Needed: the corner piece between a robot's elbow joint and its forearm tube, 500 a year.

- Datum: the point where the joint's axis and the forearm's axis cross at 90°.
- Joint side: the joint's round output, 99.96 mm across, ends 50.5 mm from the datum; the joint's body begins at 63.5 mm. The output has ten radial M4 threads at 56.5 mm, 36° apart, the first 18° from the forearm's direction.
- A rubber band, 12 mm wide and 1.5 mm thick, covers the screws there, flush with a 116 mm barrel.
- Forearm side: an aluminium tube, 76 mm outside, begins 68 mm from the datum. Its bore is 70 mm for the first 26 mm. A 5 mm pin hole crosses one wall, 12.5 mm from the end, square to both axes.
- A bundle of wires passes from one opening to the other, without sharp turns.
- Load: bending up to 200 N·m, in either direction.
- It is in plain view, in a welding shop.

The piece has to shrink from 116 to 76 mm while it turns a right angle in little room. I let circular sections fan out from the inner corner, which gives a smooth skin outside and an open path for the wires inside.

That shape is cast: A356 in a metal die, with a sand core for the hollow and 4 mm walls in the bend, which thin to 3.7 mm round its outside. Both ends are machined and the outside is painted.

The joint end has a 100 mm bore, 12 mm deep, with countersunk M4 holes under the band's step. At the other end a spigot, 69.9 mm across and 25 mm long, leaves 0.1 mm on the diameter for adhesive in the tube. Its bore is 60 mm, so 200 N·m gives 13 MPa there, and up to three times that beside the pin's hole. A reamed 5 mm hole takes a pin, which sets the tube's angle and backs up the bond.

The part in CadQuery (millimetres):

```python
"""Elbow bend."""

from math import cos, radians, sin

import cadquery as cq

ELBOW_OFFSET = 131  # upper arm to forearm, along the elbow joint's axis
LEAD_IN = 0.5


class JointSize:
    """One size of joint: its named sizes."""

    def __init__(self, d, seam, band_w, band_t, wall, spigot, port_bore, port_screws):
        self.d = d
        self.seam = seam
        self.band_w = band_w
        self.band_t = band_t
        self.wall = wall
        self.spigot = spigot
        self.port_bore = port_bore
        self.port_screws = port_screws
        self.r = d / 2


LARGE = JointSize(d=116, seam=68.5, band_w=12, band_t=1.5, wall=4, spigot=100, port_bore=92, port_screws=(10, 4, 16))
FORE_TUBE_D = 76
FORE_SEAT = (70, 25)
FORE_PIN = (5, 8)  # diameter and length; clocks and secures the bonded seat, on its +Y side
BEND_RISE = 68
BEND_FULL = 2.25
BEND_PORT = ELBOW_OFFSET - LARGE.seam
BOND = 0.1
CLEAR = {2: 2.4, 2.5: 2.9, 3: 3.4, 4: 4.5, 5: 5.5, 6: 6.6, 8: 9}
SUNK_HEAD, SUNK = 2.24, 0.3  # a countersunk head over its shank, and how far it lies under the face


def screw_angles(s):
    return [360 * (k + 0.5) / s.port_screws[0] for k in range(s.port_screws[0])]


def port_holes(s):
    """The screw holes of a port."""
    size = s.port_screws[1]
    face = s.r - s.band_t
    shank = CLEAR[size] / 2
    head = (SUNK_HEAD * size + 2 * SUNK) / 2
    bottom = face - (s.r - s.spigot / 2)
    hole = (
        cq.Workplane("XZ", origin=(s.band_w / 2 - BEND_PORT, 0, 0))
        .polyline([(0, bottom), (shank, bottom), (shank, face - head + shank), (head + 0.5, face + 0.5), (0, face + 0.5)])
        .close()
        .revolve(360, (0, 0), (0, 1))
    )
    return [hole.rotate((0, 0, 0), (1, 0, 0), a) for a in screw_angles(s)]


def bend_port():
    return cq.Plane(origin=(-BEND_PORT, 0, 0), xDir=(0, 0, 1), normal=(-1, 0, 0))


def bend_sweep(wall=0):
    """The reducing bend between the elbow's port and the forearm: circles that fan out from its inner corner."""
    start, steps = LARGE.band_w + 1 - BEND_PORT, 10
    centres, circles = [], []
    for k in range(steps + 1):
        a = radians(90 * k / steps)
        full = (sin(a) ** BEND_FULL + cos(a) ** BEND_FULL) ** (-1 / BEND_FULL)
        inner = cq.Vector(start + (-FORE_TUBE_D / 2 - start) * sin(a), 0, BEND_RISE + (LARGE.r - BEND_RISE) * cos(a))
        outer = cq.Vector(start + (FORE_TUBE_D / 2 - start) * sin(a) * full, 0, BEND_RISE - (LARGE.r + BEND_RISE) * cos(a) * full)
        across = inner - outer
        centre = (inner + outer) * 0.5
        plane = cq.Plane(origin=centre, xDir=(0, 1, 0), normal=(across.z, 0, -across.x))
        centres.append(centre)
        circles.append(cq.Workplane(plane).circle(across.Length / 2 - wall).val())
    path = cq.Edge.makeSpline(centres)
    return cq.Workplane(obj=cq.Solid.sweep_multi(circles, path))


def bend_room():
    """The cored hollow of the bend, with a collar left at each end."""
    low = LARGE.band_w + 5 - BEND_PORT
    core = cq.Workplane("XY", origin=(low, -100, -100)).box(200, 200, 100 + BEND_RISE - 5, centered=False)
    port_bore = cq.Workplane(bend_port()).workplane(offset=-LARGE.band_w - 6).circle(LARGE.port_bore / 2).extrude(40)
    fore_bore = cq.Workplane("XY").workplane(offset=BEND_RISE - 6).circle(FORE_SEAT[0] / 2 - 5).extrude(50)
    return bend_sweep(LARGE.wall).intersect(core).union(port_bore).union(fore_bore)


def fore_pins(d, z):
    """Hole for the forearm's pin in a face of diameter d."""
    return cq.Workplane("XZ", origin=(0, d / 2, z)).circle(FORE_PIN[0] / 2).extrude(6)


seat = (
    cq.Workplane("XY")
    .workplane(offset=BEND_RISE)
    .circle((FORE_SEAT[0] - BOND) / 2)
    .extrude(FORE_SEAT[1])
    .faces(">Z")
    .chamfer(LEAD_IN)
)
flange = cq.Workplane(bend_port()).workplane(offset=-LARGE.band_w).circle(LARGE.r).extrude(-1)
spigot = (
    cq.Workplane(bend_port())
    .circle(LARGE.r - LARGE.band_t)
    .circle(LARGE.spigot / 2)
    .extrude(-LARGE.band_w)
    .faces("<X")
    .edges(cq.selectors.RadiusNthSelector(0))
    .chamfer(LEAD_IN)
)

bend = bend_sweep().union(seat).union(flange).union(spigot).cut(bend_room())
for hole in port_holes(LARGE):
    bend = bend.cut(hole)
bend = bend.cut(fore_pins(FORE_SEAT[0], BEND_RISE + FORE_SEAT[1] / 2))

result = bend
```
